Both arms of a tray-carrying robot need the same lower half, 4,000 a year. Measure along the arm from a point 5 mm before its open end at the shoulder, with z = 0 on the plane where the upper half closes it. At the shoulder the closed arm enters a socket 60.6 mm wide and 62.6 mm high, and both halves grip the shoulder bracket's 3 mm steel tongue, centred on that plane, which ends at 20 mm and has two 3.4 mm screw holes at 13 mm, 8 mm to each side of the arm's middle. In the fist, a round handle of 24.6 mm crosses the arm at 311 mm and is fixed to the tray. The tray has its own post, so the arm, held at both ends, carries only its own weight of about 1.5 N and the knocks of passing guests. It is seen from above and from the sides.

The arm is a hollow skin with hardly any load, so it is moulded in ABS with a 2.5 mm wall. The shape is symmetrical from side to side, and one mould serves both arms.

People look down on the arm, so the screws go in from beneath. Three deep wells, at 84, 182 and 240 mm, take those that close the halves. Each ends in a shallow recess that centres the upper half's boss. Two more wells, at 13 mm, end 1.5 mm below the joint plane and clamp the steel tongue.

A 2 mm tongue along both edges, from 24 to 292 mm, keeps the seam flush between screws. It stops short of the 24.7 mm bore that takes the handle in the fist. The root's edge leans 3°, so the mould halves shut on a slope. Beside the elbow, plates stand 1.2 mm proud.

The part in FreeCAD (millimetres):

```python
"""Arm lower."""

import math

import FreeCAD as App
import Part
from FreeCAD import Vector

WALL = 2.5
PLATE = 3
BOSS_D, CLEAR_D, WELL_BORE, WELL_D = 6, 3.4, 6.8, 10.6  # for 2.9 mm screws in plastic
TONGUE_H, TONGUE_OUT, TONGUE_IN, SEAM_PLAY = 2, 1.3, 2.45, 0.1  # the half-lap of a seam, measured in from the skin
OPEN_END_LEAN = 3
ARM_ROOT = (33, 698)
GRIP_AT = (-200, 492)
GRIP_D = 24.6
# distance from the shoulder, half width, depth below the parting, squareness
ARM_ROWS = [(4, 30, 31, 2.5), (56, 30, 31, 2.5), (112, 27.5, 33, 2.5), (123, 27, 33, 2.6), (134, 28.5, 35, 2.8), (162, 28, 34, 2.8), (176, 25.5, 31, 2.5),
            (215, 23.5, 26, 2.3), (254, 21, 22, 2.2), (261, 19.5, 20, 2.2), (268, 17.5, 18, 2.2), (279, 21, 19, 2.4), (297, 24, 20, 2.8), (314, 24.5, 20, 3.2), (326, 23, 16, 3.2), (331.5, 19.5, 11, 3), (333.5, 14, 6, 2.8)]
ARM_LINES = (58, 196, 248)
RELIEF, ELBOW_PLATE = 1.2, (124, 178, 19)  # raised plates beside the elbow: start, end, and distance from the arm's middle
ARM_SCREWS, ROOT_SCREW, ARM_TONGUE = (84, 182, 240), (13, 8), (24, 292)
Y, Z = Vector(0, 1, 0), Vector(0, 0, 1)
SIDES = (1, -1)


def tan(angle):
    return math.tan(math.radians(angle))


def spline(points, start, end):
    """A cubic curve through points at parameters 0, 1, 2..., with the given derivatives at its ends."""
    last = len(points) - 1
    factors, rests = [0.0], [start]
    for i in range(1, last):
        factors.append(1 / (4 - factors[-1]))
        rests.append(((points[i + 1] - points[i - 1]) * 3 - rests[-1]) * factors[-1])
    slopes = [end]
    for factor, rest in zip(factors[::-1], rests[::-1]):
        slopes.append(rest - slopes[-1] * factor)
    slopes = slopes[::-1]
    poles = [points[0], points[0] + start * (1 / 3)]
    for i in range(1, last):
        poles.append(points[i] * 2 - points[i + 1] + (slopes[i] * 2 + slopes[i + 1]) * (1 / 3))
    poles += [points[last] - end * (1 / 3), points[last]]
    curve = Part.BSplineCurve()
    curve.buildFromPolesMultsKnots(poles, [4] + [1] * (last - 1) + [4], [float(k) for k in range(last + 1)], False, 3)
    return curve.toShape()


def half_outline(s, half, high, n, sunk, slope):
    """The lower half of an outline across X at s, closed by a line: it hangs high below the parting and runs sunk above it. n: 2 an ellipse, 8 nearly square."""
    high, fine = high + sunk, []
    lean = min(slope * high, 0.6 * half)
    for k in range(401):
        u, v = math.cos(k * math.pi / 400), abs(math.sin(k * math.pi / 400))
        size = (abs(u) ** n + v**n) ** (1 / n)
        u, v = u / size, v / size
        fine.append(Vector(s, -(half - lean * v) * u, sunk - high * v))
    steps = [b - a for a, b in zip(fine, fine[1:])]
    run = [0.0]
    for k, step in enumerate(steps):
        turn = math.degrees(steps[max(k - 1, 0)].getAngle(steps[min(k + 1, 399)]))
        run.append(run[-1] + step.Length + (half + high) / 600 * turn)
    points, i = [fine[0]], 0
    for k in range(1, 18):
        at = run[-1] * k / 18
        while run[i + 1] <= at:
            i += 1
        points.append(fine[i] + steps[i] * ((at - run[i]) / (run[i + 1] - run[i])))
    points.append(fine[-1])
    first = (points[1] - points[0]).Length
    start, end = (Vector(0, lean, -way * high).normalize() * first for way in SIDES)
    return Part.Wire([spline(points, start, end), Part.makeLine(points[-1], points[0])])


def even(rows, step):
    """Rows at even steps, on curves that pass through the given ones and never overshoot them."""
    steps = [math.hypot(b[0] - a[0], max(abs(v - u) for u, v in zip(a[1:3], b[1:3]))) for a, b in zip(rows, rows[1:])]
    rates = [[(v - u) / h for u, v in zip(a, b)] for a, b, h in zip(rows, rows[1:], steps)]
    slopes = [rates[0], *([2 * p * q / (p + q) if p * q > 0 else 0 for p, q in zip(a, b)] for a, b in zip(rates, rates[1:])), rates[-1]]
    out, count = [], max(round(sum(steps) / step), 5)
    for i in range(count):
        s, k = i * sum(steps) / (count - 1), 0
        while k < len(steps) - 1 and s > steps[k]:
            s, k = s - steps[k], k + 1
        t, h = s / steps[k], steps[k]
        out.append([(1 + 2 * t) * (1 - t) ** 2 * a + t * (1 - t) ** 2 * h * p + t * t * (3 - 2 * t) * b + t * t * (t - 1) * h * q for a, b, p, q in zip(rows[k], rows[k + 1], slopes[k], slopes[k + 1])])
    return out


def hull(rows, inset, step=10):
    """Half a smooth body along X, through rows (s, half width, high, n). With an inset it is the room inside, and runs past the ends and the parting."""
    rows, sections = even(rows, step), []
    for k, (s, half, high, n) in enumerate(rows):
        before, after = rows[max(k - 1, 0)], rows[min(k + 1, len(rows) - 1)]
        side, top = (math.hypot(1, (after[i] - before[i]) / (after[0] - before[0])) for i in (1, 2))
        past = 0.4 * inset * ((k == len(rows) - 1) - (k == 0))
        sections.append(half_outline(s + past, half - inset * side, high - inset * top, n, 0.5 + 0.2 * abs(inset), tan(1.5) * min(side, 3)))
    return Part.makeLoft(sections, True, False, False, 8)


def beyond(point, way, reach=400):
    """All that lies past a point in one direction."""
    box = Part.makeBox(2 * reach, 2 * reach, reach, Vector(-reach, -reach, 0))
    box.Placement = App.Placement(point, App.Rotation(Z, way))
    return box


def rod(start, way, diameter, length, taper=0.0):
    """A round bar from a point; it narrows by the taper in degrees."""
    if taper:
        return Part.makeCone(diameter / 2, diameter / 2 - length * tan(taper), length, start, way)
    return Part.makeCylinder(diameter / 2, length, start, way)


def oblong(centre, width, height, radius):
    """A rectangle with round corners, as a wire across Z."""
    arcs = []
    for k, (x, y) in enumerate([(1, 1), (-1, 1), (-1, -1), (1, -1)]):
        corner = centre + Vector(x * (width / 2 - radius), y * (height / 2 - radius), 0)
        arcs.append(Part.makeCircle(radius, corner, Z, 90 * k, 90 * k + 90))
    edges = []
    for a, b in zip(arcs, arcs[1:] + arcs[:1]):
        edges += [a, Part.makeLine(a.valueAt(a.LastParameter), b.valueAt(b.FirstParameter))]
    return Part.Wire(edges)


def between(*wires):
    return Part.makeLoft(list(wires), True, True)


def well(floor, way, length=90):
    """The tube that takes a screw's head from outside; floor is the face that meets the other piece."""
    return rod(floor, way, WELL_D, length, -0.8)


def well_bore(floor, way, length=90):
    return rod(floor + way * WALL, way, WELL_BORE, length, -0.8)


def clearance(at, way, diameter=CLEAR_D, length=4):
    return rod(at - way * length, way, diameter, 2 * length)


def blade(s, z, width, length, tip=1.3):
    """A drafted rib across the arm at s, that thickens downward from z."""
    wires = []
    for down in (0, length):
        x, y = tip / 2 + down * tan(0.5), width / 2 + down * tan(1)
        corners = [(-x, -y), (x, -y), (x, y), (-x, y), (-x, -y)]
        wires.append(Part.makePolygon([Vector(s + a, b, z - down) for a, b in corners]))
    return between(*wires)


def seam_face(form):
    return Part.makePlane(800, 800, Vector(-400, -400, 0)).common(form)


def tongue():
    """The inner half of a shell's rim, carried across the seam along its z."""
    start, end = ARM_TONGUE
    within = Part.makeBox(end - start, 80, 2, Vector(start, -40, -1))
    strips = seam_face(arm_form(TONGUE_OUT)).cut(seam_face(arm_form(TONGUE_IN))).common(within)
    return [strip.extrude(Z * TONGUE_H) for strip in strips.Faces]


ARM_L = math.dist(GRIP_AT, ARM_ROOT)


def arm_skin(inset):
    return hull(ARM_ROWS[: -1 if inset else None], inset, 5)


def arm_form(inset):
    """The arm's lower half in its own frame."""
    end = ARM_ROWS[-1][0] - 0.1 - inset - 0.9 * (0 < inset < WALL)
    return arm_skin(inset).cut(beyond(Vector(end, 0, 0), Vector(1, 0, -tan(3))))


def arm_plates():
    """The raised plates on the lower half of the arm."""
    start, end, half = ELBOW_PLATE
    skin, depth, plates = arm_skin(-RELIEF), 40, []
    draft = depth * tan(2)
    for side in SIDES:
        centre = Vector((start + end) / 2, side * (half + 10), 0)
        plate = between(oblong(centre, end - start, 20, 7), oblong(centre - Z * depth, end - start - 2 * draft, 20 - 2 * draft, 7 - draft))
        plates.append(plate.common(skin))
    return plates


def grip_hole(length=30):
    return rod(Vector(ARM_L, -length, 0), Y, GRIP_D + SEAM_PLAY, 2 * length)


out = Z * -1
arm_joints = [Vector(s, 0, -2) for s in ARM_SCREWS]
# Where the arm bears on its shoulder bracket
root_screws = [Vector(ROOT_SCREW[0], side * ROOT_SCREW[1], -PLATE / 2) for side in SIDES]
tips = arm_joints + root_screws

arm = arm_form(0).fuse(arm_plates()).removeSplitter()
inner = arm_form(0.4)
for s in ARM_LINES:
    arm = arm.cut(blade(s, 2, 80, 40, 0.7).cut(inner))
arm = arm.cut(beyond(Vector(0, 0, 0), Z))
arm = arm.cut(beyond(Vector(ARM_ROWS[0][0] + 1, 0, 0), Vector(-1, 0, -tan(OPEN_END_LEAN))))
arm = arm.removeSplitter()

wells = [well(tip + Z * 1.5, out) for tip in arm_joints] + [well(tip, out) for tip in root_screws]
room = arm_form(WALL).cut(wells)
arm = arm.cut(room)
for tip in tips:
    arm = arm.cut(well_bore(tip, out))
for tip in arm_joints:
    arm = arm.cut(rod(tip, Z, BOSS_D + 0.3, 2))
for tip in tips:
    arm = arm.cut(clearance(tip, out))
arm = arm.removeSplitter()
for strip in tongue():
    arm = arm.fuse(strip)
arm = arm.cut(grip_hole())

result = arm.removeSplitter()
Part.show(result)
```
